Between the wheels on each flank, a toy lorry carries a guard that dresses its fuel tank; two a truck make 200,000 a year. With the datum midway between two 2.8 mm holes in the tank's face, 12.4 mm apart along the truck, the tank is 30 mm long and runs from 3.2 mm below to 5.8 mm above. The deck's side lies 10.4 mm further in. A mudguard begins 23.5 mm to the rear, and nothing may stand out past the tyres, 3.8 mm beyond the tank's face. Children grip the guard, so it must stand a 90 N pull, and the truck gets dropped.

Three rails give the look of a lorry's guard, and the gaps between them let the mould close straight through without slides. Each rail is 3.8 mm high at its inner ends and, with the draft, 3.5 mm at its face, which is 1.7 mm thick; the gaps there are 2.9 mm.

The guard is 37.6 mm long, so the rails' ends pass the tank and turn in until they almost touch the deck's side. From an angle it looks solid, yet it is hollow behind. Four uprights, 2.6 mm wide, join the rails, and the middle two rest on the tank's face.

It is moulded in ABS, which bonds well with solvent cement. Two 2.6 mm pegs go into the tank's holes. A 90 N pull at the guard's middle puts 90 / 10.6 = 8.5 N/mm² on them. But a child can also pull at a rail's end, 18.8 mm from the middle, and the nearer peg then takes 90 × (18.8 + 6.2) / 12.4 = 181 N, or 181 / 5.3 = 34 N/mm². ABS bears about 40, so the pegs alone leave too little margin. The rails are weaker still: past the middle uprights they stand free for 11.3 mm, and even if all three share the pull, it bends them with 90 × 11.3 / (3 × 3.5 × 1.7² / 6) = 200 N/mm². As drawn, the guard fails a 90 N pull at its ends. Each end must become a wall, 1.5 mm thick, that joins the three rails, lies against the tank's end with 0.1 mm of play and 0.6° of draft, and is cemented to it; this shortens the guard to 33.4 mm. A pull there then goes straight into some 8 × 9 = 72 mm² of cemented face, at 90 / 72 = 1.25 N/mm². The cemented joint itself needs a pull test, at the rails' ends too. The shape is symmetrical, so one mould makes both sides.

The part in FreeCAD (millimetres):

```python
"""Side guard. x along the truck, z outward from its middle."""

import math

import FreeCAD as App
import Part
from FreeCAD import Vector

DEEP = 0.6
DECK_X = 24.1
OUTER_X = 38
GUARD_PEG = 6.2
TANK_X = 34.5


def tapered_block(length, width, height, taper):
    x, y = length / 2, width / 2
    inset = height * math.tan(math.radians(taper))
    block = Part.makeWedge(
        -x, 0, -y, -y + inset, -x + inset,
        x, height, y, y - inset, x - inset,
    )
    # the wedge narrows along y, stand it up along z
    block.rotate(Vector(0, 0, 0), Vector(1, 0, 0), 90)
    return block


def guard_core():
    z0 = DECK_X + 0.1
    core = tapered_block(34.6, 24, OUTER_X - 1.7 - z0, 2)
    core.translate(Vector(0, 0, z0))
    return core


bars = []
for y in (-6.4, 0, 6.4):
    bar = tapered_block(37.6, 3.8, OUTER_X - DECK_X - 0.1, DEEP)
    bar.translate(Vector(0, y, DECK_X + 0.1))
    # the two top edges across the ends
    ends = [
        e for e in bar.Edges
        if e.CenterOfMass.z > OUTER_X - 0.01 and abs(e.CenterOfMass.x) > 1
    ]
    bars.append(bar.makeFillet(2, ends).cut(guard_core()))

ribs = [
    Part.makeBox(2.6, 14, OUTER_X - 0.6 - TANK_X, Vector(x - 2.6 / 2, -7, TANK_X))
    for x in (-GUARD_PEG, GUARD_PEG, -15, 15)
]

pegs = [
    Part.makeCylinder(2.6 / 2, 3, Vector(x, 0, TANK_X - 3))
    for x in (-GUARD_PEG, GUARD_PEG)
]

result = bars[0].multiFuse(bars[1:] + ribs).removeSplitter()
result = result.multiFuse(pegs).removeSplitter()
Part.show(result)
```
